A drill press table tilts up to 40° to each side, and the user reads the angle on this part. It stays still on the bracket while the table turns in front of it. Sizes are from the tilt axis and the face on which the table turns.

- Bracket: a round boss, 60 mm across, reaching 10 mm back from that face. It has two holes for 2.5 mm round-headed pins, 5 mm behind the face and 54° to each side of the top.
- Table: its top lies 31 mm above the axis when level, and nothing may stand above it there. A mark 0.8 mm wide at its rear edge points to the reading.
- Zero is at the top. Fives and tens must be told apart at a glance.
- Chips and oily hands rub over it; no other load.
- 5,000 a year.

Only 1 mm is free between the boss and the level of the table's top, so the scale is a thin strip bent round the boss. At 0.61 mm thick it stays 0.39 mm below the top. Aluminium 5052 rolls to this radius without cracking and doesn't rust.

The strip is engraved and cut flat by laser, then rolled. The lines are 0.3 mm deep, so rubbing chips don't wipe them off as they would print.

Lines stand every 2.5° up to 45°, a little past the required tilt. That spaces them 30.6 × 2.5 × π / 180 = 1.3 mm apart. Single degrees would be 0.53 mm apart, and with lines 0.3 mm wide they would run together. Tens are 4.5 mm long, fives 3.5 mm and the rest 2.5 mm, all starting at the edge next to the table's mark.

The strip is 9 mm wide and spans 61° to each side, which leaves metal beyond the pin holes. These are 2.8 mm across, so small errors in rolling don't stop the pins.

The part in CadQuery (millimetres):

```python
"""Tilt scale.

The tilt axis is z, and +x is up. z = 0 is the edge next to the table, 0.5 mm behind the face on which the table turns; +z points away from the table.
"""

import cadquery as cq

TILT_BOSS_D = 60
TILT_BOSS_L = 10
SCALE_T, SCALE_PIN_ANGLE, SCALE_ANGLE, TILT_RANGE = 0.61, 54, 61, 45
TILT_TICK, TILT_TICK_L = 2.5, (4.5, 2.5, 3.5, 2.5)  # engraved single degrees would run together
SCALE_HOLE_D = 2.8
TICK_W, TICK_DEPTH = 0.3, 0.3
SIDES = (-1, 1)


def about_z(body, angle):
    return body.rotate((0, 0, 0), (0, 0, 1), angle)


def scale_band(r, width, angles, ticks):
    """A rolled strip about z with engraved ticks (angle, length) that start at its edge on z = 0."""
    band = (
        cq.Workplane("XZ")
        .moveTo(r, 0)
        .rect(SCALE_T, width, centered=False)
        .revolve(angles[1] - angles[0], (0, 0), (0, 1))
    )
    band = about_z(band, angles[0])
    floor = r + SCALE_T - TICK_DEPTH
    for angle, length in ticks:
        tick = (
            cq.Workplane("XY")
            .box(r + 1 - floor, TICK_W, length, centered=(False, True, False))
            .translate((floor, 0, 0))
        )
        band = band.cut(about_z(tick, angle))
    return band


TILT_TICKS = round(TILT_RANGE / TILT_TICK)
TILT_BAND = dict(
    r=TILT_BOSS_D / 2,
    width=TILT_BOSS_L - 1,
    angles=(-SCALE_ANGLE, SCALE_ANGLE),
    ticks=[(TILT_TICK * k, TILT_TICK_L[k % 4]) for k in range(-TILT_TICKS, TILT_TICKS + 1)],
)

middle = TILT_BAND["width"] / 2
strip = scale_band(**TILT_BAND)
pin = cq.Workplane("YZ", origin=(0, 0, middle)).circle(SCALE_HOLE_D / 2).extrude(TILT_BOSS_D)
for side in SIDES:
    strip = strip.cut(about_z(pin, side * SCALE_PIN_ANGLE))

result = strip
```
